Cut cabbages ride into a robot on a short cleated belt. This roller drives it. One is built a year.

Datum: the middle of the belt, on the roller's axis.

- Belt: 124 mm wide, 2 mm thick, with cleats 12 mm high. It may wander 4 mm to each side and should find back to the middle by itself.
- Shaft: 8 mm stainless steel, turning at 72 r/min. A 3 mm cross hole at 71 mm passes the torque.
- Torque: 1.5 N m rated, 3 N m peak.
- Belt speed: 0.13 to 0.17 m/s.
- A crate's rim comes within 36 mm of the axis; the cleats must miss it.
- Brackets on both sides begin 86 mm from the datum.
- Wet leaves, sap and soil; washed with water.

Speed and crate limit the diameter from both sides. At 72 r/min a 40 mm roller gives 0.15 m/s, and the cleats' tips run at 20 + 2 + 12 = 34 mm, 2 mm short of the rim.

It is turned from solid acetal, which takes up little water and doesn't corrode. The belt face is 132 mm long, the belt's width plus its wander. The middle 60 mm is cylindrical; from there the diameter falls by 0.5 mm to each end. This crown brings the belt back to the middle.

At both ends a 30 mm neck extends to 76 mm, 10 mm short of the brackets. The far neck has the cross hole for a 3 mm pin at 71 mm, so the pin can be driven out without taking off the belt. At 3 N m the pin presses on 11 mm of acetal each side with about 158 N, or 5 MPa.

The 8.1 mm bore slides over the shaft, with chamfers at its mouths.

The part in build123d (millimetres):

```python
"""Drive roller."""

from build123d import *

CROSS_PIN_D = 3
DRIVE_D = 40
ROLLER_L = 132
CROWN = 0.5
CROWN_FLAT = 60
DRIVE_BORE = 8.1
DRIVE_NECK_D = 30
DRIVE_L = 152
DRIVE_PIN_X = 71
X = Vector(1, 0, 0)


def outline(points, radius=0):
    """A face through corner points, its corners rounded."""
    area = sum(a[0] * b[1] - a[1] * b[0] for a, b in zip(points, [*points[1:], points[0]]))
    face = Face(Wire.make_polygon([Vector(*p) for p in (points if area > 0 else points[::-1])]))
    return face.fillet_2d(radius, face.vertices()) if radius else face


def section(points):
    """A half section through (radius, z), to revolve about z."""
    return Plane.XZ * outline(points)


def rod(d, start, way, length):
    """A cylinder from a point along a direction: a boss to add or a hole to take away."""
    return Solid.make_cylinder(d / 2, length, Plane(origin=start, z_dir=way))


def crowned(d):
    return [(d / 2 - CROWN / 2, -ROLLER_L / 2), (d / 2, -CROWN_FLAT / 2), (d / 2, CROWN_FLAT / 2), (d / 2 - CROWN / 2, ROLLER_L / 2)]


end, neck, bore = DRIVE_L / 2, DRIVE_NECK_D / 2, DRIVE_BORE / 2
half = [(neck, ROLLER_L / 2), (neck, end), (bore + 0.5, end), (bore, end - 0.5)]
with BuildPart() as p:
    revolve(section([*((u, -v) for u, v in reversed(half)), *crowned(DRIVE_D), *half]))
    add(rod(CROSS_PIN_D, (-neck, 0, DRIVE_PIN_X), X, 2 * neck), mode=Mode.SUBTRACT)

result = p.part
```
